Through this neck a drone's spray tank is filled, so it needs a clear mouth of at least 75 mm and a tight, permanent joint to the tank, an HDPE moulding with a flat top, a 3 mm wall and a 94 mm hole. Its rim, the datum, stands 40 mm above that flat and presses on a foam ring of 84 to 100 mm diameter in a screw cap, which has a 100 x 4 mm trapezoidal thread, 2 mm deep, from 4.5 to 14.5 mm below the rim and a plain skirt reaching 36 mm down. We need 2,000 a year, proof against crop chemicals.

The neck is HDPE like the tank, so the two can be spin-welded into one tight piece. A 93.4 mm spigot, as deep as the tank's wall, centres it in the hole with 0.3 mm of play all round. If it were just as wide as the hole, it could bind and melt there before the flange seats. A flange 110 mm across gives the weld its area, and it stays below the end of the cap's skirt.

The wall under the thread is 3.5 mm, which leaves an 89 mm mouth at the rim. The bore widens slightly downward, as draft for the core, so the rim is the narrowest place.

The neck is injection moulded with its thread, which takes up the top 16 mm, or four turns. The ridges fade out at two opposite places where the mould's halves meet. The halves can then pull straight apart, with no unscrewing core, and the interrupted thread still guides and holds the cap.

The rim is flat and bears on the middle of the foam ring.

CAD program (build123d, mm):

```python
"""Filler neck."""

import math
from build123d import *

RIB_DRAFT = 0.65
PITCH = 4
THREAD_DEPTH = 2
THREAD_FLANK = 15
THREAD_CREST = 1.4
THREAD_LAP = 0.45  # by which a groove's section stands past the crest
TANK_WALL = 3
SNOUT_TOP = 43
FILLER_D, FILLER_TOP = 100, 83
NECK_TURNS, NECK_WALL, NECK_FLANGE, NECK_SPIGOT = 4, 3.5, (5, 3), 6  # flange: reach, thickness; the tank's hole for the spigot is so much smaller than the thread
SPIGOT_PLAY = 0.3  # all round, so that the spigot spins freely in the hole until the flange seats
CUT = Mode.SUBTRACT


def slope(degrees):
    return math.tan(math.radians(degrees))


def outline(points, plane=Plane.XY, radius=0):
    with BuildSketch(plane) as sketch:
        Polygon(*points, align=None)
        if radius:
            fillet(sketch.vertices(), radius)
    return sketch.sketch


def turned(profile, plane=Plane.XY, mode=Mode.ADD, arc=360):
    """Revolves (radius, height) points about the plane's normal; a list of planes makes a pattern."""
    with BuildPart() as feature:
        revolve(outline(profile, Plane.XZ), Axis.Z, arc)
    add([feature.part.moved(each.location) for each in (plane if isinstance(plane, list) else [plane])], mode=mode)


def thread_turns(radius, width, turns, share=1, flank=THREAD_FLANK):
    """Turns of the thread about z, of that width at that radius; turn 0 starts on +x at z = 0."""
    depth = THREAD_DEPTH + THREAD_LAP
    foot = width / 2 + depth * slope(flank)
    with BuildPart() as turn:
        with BuildLine():
            Helix(PITCH, share * PITCH, radius)
        with BuildSketch(Plane.XZ):
            Polygon((radius, -width / 2), (radius, width / 2), (radius - depth, foot), (radius - depth, -foot), align=None)
        sweep(is_frenet=True)
    return [turn.part.moved(Pos(0, 0, k * PITCH)) for k in turns]


def male_grooves(d, turns, share=1):
    """The grooves between the ridges of a thread that is d across its crests."""
    return thread_turns(d / 2 + THREAD_LAP + 0.05, PITCH - THREAD_CREST + 2 * THREAD_LAP * slope(THREAD_FLANK), turns, share, -THREAD_FLANK)


def mirrored(half):
    return [*half, *[(-x, y) for x, y in reversed(half)]]


d = FILLER_D
height = FILLER_TOP - SNOUT_TOP

root, spigot, (reach, thick) = d / 2 - THREAD_DEPTH, (d - NECK_SPIGOT) / 2 - SPIGOT_PLAY, NECK_FLANGE
foot, inside = -height - TANK_WALL, root - NECK_WALL
with BuildPart() as ridges:  # relieved at the parting
    turned([(root - 0.5, -0.5), (d / 2, -THREAD_DEPTH - 0.5), (d / 2, THREAD_DEPTH - NECK_TURNS * PITCH), (root - 0.5, -NECK_TURNS * PITCH)])
    for turn in male_grooves(d, range(-NECK_TURNS - 1, 1)):
        add(turn.moved(Rot(0, 0, 180)), mode=CUT)
    extrude(outline(mirrored([(root - 3, -d), (root + 0.3, 0), (root - 3, d)])), -height, mode=Mode.INTERSECT)
with BuildPart() as ring:
    turned([(inside, 0), (inside - foot * slope(RIB_DRAFT), foot), (spigot - 0.5, foot), (spigot, foot + 0.5), (spigot, -height), (d / 2 + reach, -height),
            (d / 2 + reach, thick - height - 1), (root + 1, thick - height), (root, thick - height + 1), (root, 0)])
    add(ridges.part)

result = ring.part
```
